Where the side walls of a welded turbine casing stand on its base frame, small braces must keep them from leaning when the runner pushes along its shaft with 4.2 kN, 404 mm above the frame; shared by four braces, that is about 425 N m each, in either direction. Each brace stands in the right angle between the frame's flat top and the wall's outer face, on a ledge 73 mm wide, with the nearest M24 anchor 95 mm along the wall. The place is damp, and 160 are needed a year.

The load is a bending moment across a corner, which a flat plate on edge carries best. The gusset is cut from 15 mm S235, the same weldable steel grade as is usual for such frames, and needs no bending or machining.

It runs 71 mm along the ledge, leaving 2 mm to the frame's edge, and 52 mm up the wall. The plate is narrowest from its cut inner corner square to the sloping edge, 38 mm: 425,000 / (15 × 38² / 6) = 118 MPa, even if the wall's own foot weld carries nothing. S235 yields at 235 MPa, twice as much.

That foot weld fills the same angle as the plate's inner corner. A square corner would run into it, and the plate could not seat, so the corner is cut off by 10 × 10 mm, which clears a weld with legs of up to 8 mm. The gusset's own welds run on across the small gap that is left, and keep the damp out of it.

The sloping edge ends in 6 mm flats at both tips. Sharp points there would burn away in welding. With the plate centred 95 mm from the anchor, 87.5 mm stays free between its face and the bolt's centre for a spanner.

CAD program (build123d, mm):

```python
"""Side gusset, drawn lying flat: from the corner at the origin, x runs out along the ledge and y up the wall."""

from build123d import *

BASE_W = 866
CASE_W = 720
GUSSET_T = 15
SIDE_GUSSET_H = 52
GUSSET_SNIP = 10  # off the inner corner, to clear the wall's foot weld


def outline(*points, plane=Plane.XY):
    """A polygon; a third number rounds that corner."""
    with BuildSketch(plane) as sketch:
        area = sum(a[0] * b[1] - a[1] * b[0] for a, b in zip(points, points[1:] + points[:1]))
        Polygon(*[p[:2] for p in (points if area > 0 else points[::-1])], align=None)
        for x, y, radius in (p for p in points if len(p) == 3):
            fillet(sketch.vertices().sort_by_distance((x, y, 0))[0], radius)
    return sketch.sketch


reach = (BASE_W - CASE_W) / 2 - 2
height = SIDE_GUSSET_H

with BuildPart() as plate:
    extrude(outline((GUSSET_SNIP, 0), (reach, 0), (reach, 6), (6, height), (0, height), (0, GUSSET_SNIP)), GUSSET_T / 2, both=True)

result = plate.part
```
